- An M6 bolt clamps an arm's hinge to a drone's frame, right across a hollow beam. This part keeps the beam from being squeezed flat.
- The beam is 40 mm deep over its faces, with walls of 2.5 mm. The part goes in through the wall on the bolt head's side and stands on the inside of the far wall. The hinge's flat flange bears on its outer end and on the beam's face together.
- The bolt is drawn up to 9 kN.
- A 6 mm locating pin stands 12 mm from the bolt's axis. At least 3 mm of wall must stay between the pin's hole and this part's hole.
- Damp, with traces of spray.
- 16,000 a year.

A plain ring section carries the bolt's 9 kN in compression, so a length of drawn tube is enough: sawn square and tumbled to take off the burrs. At 16,000 a year one saw cut is also the cheapest way to make it.

The length is 40 − 2.5 = 37.5 mm. The sleeve then ends level with the beam's outer face, and the flange bears on both.

The bore is 6.6 mm, which clears the M6 bolt. With a wall of 2.2 mm the section is 61 mm², so 9 kN gives 148 MPa, well below the 275 MPa at which 6061-T6 yields. A 1 mm wall would see 377 MPa and crush.

The outside is then 11 mm. A hole of 11.2 mm leaves 3.4 mm of wall to the locating pin.

CAD program (CadQuery, mm):

```python
"""Crush sleeve."""

import cadquery as cq

BEAM_W = 40
BEAM_WALL = 2.5
SLEEVE_D, SLEEVE_WALL = 11, 2.2  # keeps the frame bolts from crushing the beam

result = (
    cq.Workplane("XY")
    .circle(SLEEVE_D / 2)
    .circle(SLEEVE_D / 2 - SLEEVE_WALL)
    .extrude(BEAM_W - BEAM_WALL)
)
```
